The face half of a toy robot's helmet, 200,000 a year, for indoor play. It carries the visor and closes the head. Sizes are x across, y above the soles and z forward from the plane where the halves meet.

- Back half: 2.3 x 8 mm screws from behind at (±25.6, 212) and (±14.5, 238.5), with 4.8 mm left for this half. Sockets there are 4.7 mm wide and 1.2 mm deep.
- Visor: half widths 11.8 at y 197.8, 14.4 at 208.4, 21.5 at 217.5, 17.2 at 228.2 and 6 at 232.5. Its 1.5 mm ears lie from z 13.5 to 15, with screws from behind at (0, 237) and (0, 193.4).
- Body: closes round the neck with a 20.3 mm hole in a wall from y 182 to 183.5. A notch in front, 3.9 mm wide, reaches 11.35 mm from the axis.
- The head must not turn or pull off. Handling is the only load.

The face needs sculpted detail and a good skin at a low price, so it is moulded in ABS with walls of about 1.5 mm. Everything is drawn along z: brow, chin, cheeks, window and bosses leave a plain two-plate tool without side cores.

The neck is moulded as a half round of 20 mm. Below the body's wall it grows to a 23 mm flange, which overlaps the 20.3 mm hole by 1.35 mm, so the head can't be pulled out. A 3.6 mm lug in the body's notch stops it from turning.

Four bosses with 1.8 mm pilots take the closing screws. Each ends in a 4.4 mm spigot, 1.2 mm long, which locates the back half before a screw goes in. The window is 0.15 mm larger all round than the visor's given outline. Its two bosses end at z 15, flush with the ears, so the screws pull the visor up from inside and none shows on the face.

The part in build123d (millimetres):

```python
"""Helmet front."""

import math
from bisect import bisect
from functools import cache
from itertools import accumulate
from build123d import *

def sin(angle):
    return math.sin(math.radians(angle))


def cos(angle):
    return math.cos(math.radians(angle))


def tan(angle):
    return math.tan(math.radians(angle))


WALL = 1.5
DRAFT = 1.5
GAP = 0.15  # between an insert and its seat
TOP = 56  # tools and ribs run out to this height, past every shell
PILOT, PILOT_DEPTH, CLEAR = 1.8, 17, 2.6
BOSS, SPIGOT, SPIGOT_LONG, LEAD_IN = 4.8, 4.4, 1.2, 0.4
WELL, WELL_BORE, WELL_FLOOR = 7.6, 5, 3.2
SKULL = ((192, 21, 21, 22, 2.1), (199, 27.5, 28.5, 29.5, 2), (208, 30, 31.3, 32.5, 1.9), (218, 30.4, 31.5, 33.5, 1.9), (227, 29.3, 29.5, 32, 1.9),
         (235, 26.2, 25.5, 28, 1.9), (241, 21.3, 20, 22, 2), (245, 14.8, 13, 14.5, 2), (247, 9, 7, 7.5, 2), (247.7, 4, 2.5, 2.5, 2))
JAW = ((183.5, 8, 11, 11, 2.1), (186.5, 13, 15, 16, 2.1), (189.5, 19, 27, 22, 2), (193.5, 26, 31.5, 28, 2), (199, 29.3, 32.3, 34.5, 2), (203, 31.5, 31.3, 36.5, 2.1),
       (206.5, 32.5, 30.2, 37, 2.15), (210.5, 29.6, 27.5, 34.5, 2.1))
JAW_EDGE = [(36, 178), (36, 201.5), (27, 211.5)]
JAW_NOTCH = [(16.5, 197), (21.5, 213)]  # where the jaw gives way to the visor
CREST = ((226, 31.8, 30.4, 34.8, 2.05), (232, 30, 28.2, 32.6, 2.05), (239.5, 25.5, 24.2, 26.8, 2.05), (245, 19.3, 16.6, 19, 2), (248.5, 12.3, 9.5, 11, 2), (250.3, 4.5, 3, 3, 2))
CREST_EDGE = [(12.4, 229), (13.4, 245), (9.5, 252)]
BROW = ((226, -30, 30, 30.3, 2.05), (238.5, -26.2, 26.2, 24.8, 2.05), (252, -22, 22, 18.9, 2.05))  # the flat with which the crest comes down to the visor
CHEEK, CHEEK_SINK = [(11, 182), (19.5, 193), (23.5, 214)], 0.5  # between the cheeks the jaw lies deeper
CROWN, CROWN_RISE = [(18, 226), (20.6, 250)], 0.7
EAR_AT, EAR_TALL, EAR_DEEP, EAR_RISE = 213, 20.5, (21.5, 27), 1.4
CHIN = ((184, -4, 4, 26.5, 5), (186, -5.6, 5.6, 30, 5), (190, -6.1, 6.1, 32.5, 5), (193.5, -5.2, 5.2, 34, 5), (195.3, -3.4, 3.4, 33, 5))
VISOR = [(11.8, 197.8), [(13.3, 203), (14.4, 208.4), (17.2, 212), (21.3, 215.5)], [(21.5, 217.5), (20.3, 223.5), (17.2, 228.2), (12.2, 231.1), (6, 232.5)]]
VISOR_SEAT, VISOR_SCREWS = 13.5, [(0, 237), (0, 193.4)]
NECK_D, NECK_FLANGE, NECK_FOOT, NECK_SEAT = 20, 23, 180.2, 183.5
NECK_KEY = 3.6  # a lug before and behind keeps the head from winding up its wires
HELMET_SCREWS = [(25.6, 212), (-25.6, 212), (14.5, 238.5), (-14.5, 238.5)]
SPEAKER_D, SPEAKER_AT, SPEAKER_SEAT, SPEAKER_RIM = 27, 222, 21.5, 2.5
SPEAKER_SCREWS = [(16.2, SPEAKER_AT), (-16.2, SPEAKER_AT)]
BOARD_AT = 215
BOARD_SEAT = 9
BOARD_HOLES = [(12.5, -11.5), (-12.5, -11.5)]


def flowing(rows, count):
    """Rows at even steps, on smooth curves that pass through the given ones and never overshoot them."""
    steps = [math.hypot(b[0] - a[0], max(abs(q - p) for p, q in zip(a[1:4], b[1:4]))) for a, b in zip(rows, rows[1:])]
    rates = [[(q - p) / h for p, q in zip(a, b)] for a, b, h in zip(rows, rows[1:], steps)]
    slopes = [rates[0], *([2 * p * q / (p + q) if p * q > 0 else 0 for p, q in zip(a, b)] for a, b in zip(rates, rates[1:])), rates[-1]]
    run, out = [0, *accumulate(steps)], []
    for i in range(count):
        s = run[-1] * i / (count - 1)
        k = min(bisect(run, s), len(steps)) - 1
        t, h = (s - run[k]) / steps[k], steps[k]
        out.append([(1 + 2 * t) * (1 - t) ** 2 * a + t * (1 - t) ** 2 * h * p + t * t * (3 - 2 * t) * b + t * t * (t - 1) * h * q
                    for a, b, p, q in zip(rows[k], rows[k + 1], slopes[k], slopes[k + 1])])
    return out


def grown(rows, grow, count=16):
    """The rows of the same form with a layer of that thickness put on all round, or taken off."""
    fine, out = flowing(rows, 60 * (count - 1) + 1), []
    first, last = fine[0][0], fine[-1][0]
    for row in fine[::60] if grow else []:
        y = first - grow + (row[0] - first) * (last - first + 2 * grow) / (last - first)
        near = [(r, math.copysign(math.sqrt(max(grow ** 2 - (r[0] - y) ** 2, 0)), grow)) for r in fine if abs(r[0] - y) <= abs(grow) + 1e-9]
        pick = max if grow > 0 else min
        out.append([y, -pick(d - r[1] for r, d in near), pick(r[2] + d for r, d in near), max(pick(r[3] + d for r, d in near), 0.5), *row[4:]])
    return out or fine[::60]


def arch(slope, tilt, y, x0, x1, high, *full):
    """One section of a hull: an arch over x0 to x1 that leans in by slope and along Y by tilt. full: 2 is an ellipse, 4 nearly square."""
    mid, half = (x0 + x1) / 2, (x1 - x0) / 2
    lean = min(slope * high, 0.4 * half)
    points = []
    for k in range(13):
        across, up, power = cos(15 * k), abs(sin(15 * k)) * (k < 12), full[-1 if k < 6 else 0]
        reach = (abs(across) ** power + up ** power) ** (-1 / power)
        points.append(Vector(mid + (half - lean * up * reach) * across * reach, y + tilt * high * up * reach, high * up * reach))
    ways = [Vector(-lean, way * high * tilt, way * high) * math.radians(15) for way in (1, -1)]
    return Edge.make_spline(points, ways, parameters=list(range(13)), scale=False)


@cache
def hull(rows, grow=0.0):
    """Half of a sculpted form, standing on the parting plane XY: lofted along Y through rows (y, x0, x1, height, fullness)."""
    rows = grown(rows, grow)
    near = [(rows[max(k - 1, 0)], rows[min(k + 1, len(rows) - 1)]) for k in range(len(rows))]
    steep = [min(math.hypot(1, max(abs(b[1] - a[1]), abs(b[2] - a[2])) / (b[0] - a[0])), 3) for a, b in near]
    tilts = [tan(0.7) * (1 - 2 * k / (len(rows) - 1)) for k in range(len(rows))]  # draft for both ends
    skin = Shell.make_loft([Wire([arch(tan(DRAFT) * s, tilt, *row)]) for row, s, tilt in zip(rows, steep, tilts)]).faces()[0]
    ends = [min(skin.edges(), key=lambda e: abs((e @ 0.5).Y - row[0])) for row in (rows[0], rows[-1])]
    chords = [Edge.make_line(e @ 0, e @ 1) for e in ends]
    base = Face(Wire([*chords, *(e for e in skin.edges() if e not in ends)]))
    return Solid(Shell([skin, base, *(Face(Wire(pair)) for pair in zip(ends, chords))])).fix()


def outline(runs, z=0.0, grow=0.0):
    """A closed outline: a point is a corner, a list of points a smooth curve."""
    runs = [run if isinstance(run, list) else [run] for run in runs]
    points = [Vector(*p) for run in runs for p in run]
    way = math.copysign(1, sum(a.cross(b).Z for a, b in zip(points, points[1:] + points[:1])))
    moved = []
    for before, p, after in zip(points[-1:] + points[:-1], points, points[1:] + points[:1]):
        a, b = ((q - r).normalized().cross(Vector(0, 0, way)) for q, r in ((p, before), (after, p)))
        moved.append(p + (a + b) * (grow / (1 + a.dot(b))) + Vector(0, 0, z))
    edges, k = [], 0
    for run in runs:
        if len(run) > 1:
            edges.append(Edge.make_spline(moved[k:k + len(run)], parameters=list(accumulate([0, *((b - a).length for a, b in zip(points[k:], points[k + 1:k + len(run)]))]))))
        k += len(run)
        edges.append(Edge.make_line(moved[k - 1], moved[k % len(moved)]))
    return Wire(edges)


def prism(runs, z0, z1, draft=DRAFT, grow=0.0, true_at=0.0):
    """An outline drawn along the pull from z0 to z1. It has its size at true_at, and narrows upward by the draft."""
    return Solid.make_loft([outline(runs, z, grow - (z - true_at) * tan(draft)) for z in (z0, z1)], ruled=True)


def both_sides(runs):
    """The whole of a symmetric outline, from its half on +x."""
    flip = lambda run: [(-x, y) for x, y in run[::-1]] if isinstance(run, list) else (-run[0], run[1])
    return [*runs, *map(flip, runs[::-1])]


def half(rows, back):
    """The front or the back half of a form that is symmetric from side to side."""
    return tuple((y, -wide, wide, deep[back], full) for y, wide, *deep, full in rows)


def peg(d, z0, z1, draft=0.5):
    """A round peg, or the pin that cores a hole: d across at z0, narrowing toward z1 by the draft."""
    at, long = Plane((0, 0, z0), x_dir=(1, 0, 0), z_dir=(0, 0, z1 - z0)), abs(z1 - z0)
    return Solid.make_cone(d / 2, d / 2 - long * tan(draft), long, at) if draft else Solid.make_cylinder(d / 2, long, at)


def block(wide, long, z0, z1, r=0.0, draft=0.5):
    """A block with corners of radius r: wide by long at z0, narrowing toward z1 by the draft."""
    with BuildPart() as part:
        for z, less in ((z0, 0), (z1, abs(z1 - z0) * tan(draft))):
            with BuildSketch(Plane.XY.offset(z)):
                RectangleRounded(wide - 2 * less, long - 2 * less, r - less) if r else Rectangle(wide - 2 * less, long - 2 * less)
        loft(ruled=True)
    return part.part


def sideways(runs, wide=140):
    """An outline of (Y, Z) drawn right across along X."""
    return Solid.extrude(Face(Plane.YZ.offset(-wide / 2) * outline(runs)), (wide, 0, 0))


def turned(runs, axis=Axis.Y):
    """Half a body of revolution, standing on the parting plane."""
    way = 1 if axis == Axis.X else -1
    return Solid.revolve(Face(outline(runs)), 180, Axis((0, 0, 0), axis.direction * way))


@cache
def boss(z0=0.0):
    """A screw boss that ends at z0 and grows out of whatever wall it meets."""
    return peg(BOSS, z0, TOP, -0.5) - peg(PILOT, z0, z0 + PILOT_DEPTH)


@cache
def spigot(z0=0.0):
    """The end of a boss that crosses the parting and locates the other half."""
    end = z0 - SPIGOT_LONG
    return peg(SPIGOT, 0, end + LEAD_IN) + peg(SPIGOT - 0.02, end + LEAD_IN, end, 45) - peg(PILOT, 0, end, 0)


@cache
def well(z0=0.0):
    """The tube round a screw's recess, with the socket for the spigot and the screw's hole."""
    return peg(WELL, z0, TOP, -0.5) - peg(SPIGOT + 0.3, z0, z0 + SPIGOT_LONG) - peg(CLEAR, z0, z0 + WELL_FLOOR + 0.3, 0)


def recess(z0=0.0):
    return peg(WELL_BORE, z0 + WELL_FLOOR, TOP, -0.5)


def shell(skin, room, spigots=(), side=1):
    """A half shell: its outside less its inside, with the spigots that reach into the other half."""
    with BuildPart() as part:
        add(skin)
        add(room, mode=Mode.SUBTRACT)
        if spigots:
            add(list(spigots))
        if side < 0:
            mirror(about=Plane.YZ, mode=Mode.REPLACE)
    return part.part


def spigots(places):
    return [Pos(x, y) * spigot() for x, y in places]


def ear_plate(back, grow=0.0):
    """The side of the helmet that stands proud, as a prism across the head."""
    deep = EAR_DEEP[back] + grow
    arc = [(EAR_AT + (EAR_TALL + grow - 0.03 * deep * sin(a)) * cos(a), deep * sin(a)) for a in range(0, 91, 15)]
    return sideways([arc, (EAR_AT - 13, deep - 0.5), (EAR_AT - 14, 0)])


def jaw(back, grow=0.0):
    form = hull(half(JAW, back), grow) & prism(both_sides(JAW_EDGE), 0, 42, draft=11 if back else 4, grow=grow)
    return form if back else form - (prism(both_sides(CHEEK), 14, 40, draft=-3, grow=-grow, true_at=22) - hull(half(JAW, back), grow - CHEEK_SINK))


def crest(back, grow=0.0):
    form = hull(half(CREST, back), grow) & prism(both_sides(CREST_EDGE), 0, 40, draft=2, grow=grow)
    return form if back else form & hull(BROW, grow)


def neck(inside):
    """The stub under the helmet, whose flange is trapped under the body's saddle."""
    r, flange = NECK_D / 2, NECK_FLANGE / 2
    if inside:
        return turned([(0, NECK_FOOT - 0.7), (r - WALL, NECK_FOOT - 0.2), (r - WALL, 192), (0, 192.5)])
    return turned([(0, NECK_FOOT - 0.2), (flange, NECK_FOOT + 0.2), (flange, NECK_FOOT + 1.5), (r, NECK_FOOT + 1.6), (r, 190), (0, 190.5)])


def neck_key(grow=0.0):
    return Pos(0, NECK_SEAT) * block(NECK_KEY + 2 * grow, 5, NECK_D / 2 - 1, NECK_FLANGE / 2 - 0.3 + grow, draft=3)


@cache
def helmet_skin(back):
    skull = half(SKULL, back)
    with BuildPart() as part:
        add(jaw(back))
        if not back:
            add(prism(both_sides(JAW_NOTCH), 20, 36, draft=-38, true_at=28), mode=Mode.SUBTRACT)
        add(hull(skull))
        add(hull(skull, CROWN_RISE) & prism(both_sides(CROWN), 0, 40, draft=3))
        add(crest(back))
        add(hull(skull, EAR_RISE) & ear_plate(back))
        add([neck(False), neck_key()])
        if back:
            with Locations(*HELMET_SCREWS):
                add(recess(), mode=Mode.SUBTRACT)
            for k in range(-2, 3):  # sound slots
                add(Pos(0, SPEAKER_AT + 3.6 * k - 4) * block(17 - 1.5 * k * k, 1.2, 24, 40, 0.5, -3), mode=Mode.SUBTRACT)
        else:
            add(hull(CHIN))
            add(prism(both_sides(VISOR), 10, 40, draft=0, grow=GAP), mode=Mode.SUBTRACT)
    return part.part


@cache
def helmet_room(back):
    skull = half(SKULL, back)
    with BuildPart() as part:
        add(jaw(back, -WALL))
        if not back:
            add(prism(both_sides(JAW_NOTCH), 18, 36, draft=-38, grow=2.2, true_at=28), mode=Mode.SUBTRACT)
        add(hull(skull, -WALL + 0.2))
        add([crest(back, -WALL), hull(skull, EAR_RISE - WALL) & ear_plate(back, -WALL)])
        add(neck(True))
        if not back:
            add(hull(CHIN, -WALL))
        with Locations(*HELMET_SCREWS):
            add(well() if back else boss(), mode=Mode.SUBTRACT)
        if back:
            with Locations((0, SPEAKER_AT)):  # the speaker's seat
                add(peg(SPEAKER_D + 2.8, SPEAKER_SEAT - 2, 40, -1) - peg(SPEAKER_D + 0.3, SPEAKER_SEAT - 2, SPEAKER_SEAT) - peg(SPEAKER_D - 2, SPEAKER_SEAT, 40, 1), mode=Mode.SUBTRACT)
            with Locations(*SPEAKER_SCREWS):
                add(boss(SPEAKER_SEAT - SPEAKER_RIM), mode=Mode.SUBTRACT)
            with Locations(*((x, BOARD_AT + y) for x, y in BOARD_HOLES)):
                add(boss(BOARD_SEAT), mode=Mode.SUBTRACT)
        else:
            with Locations(*VISOR_SCREWS):
                add(boss(VISOR_SEAT + WALL), mode=Mode.SUBTRACT)
    return part.part


result = shell(helmet_skin(False), helmet_room(False), spigots(HELMET_SCREWS))
```
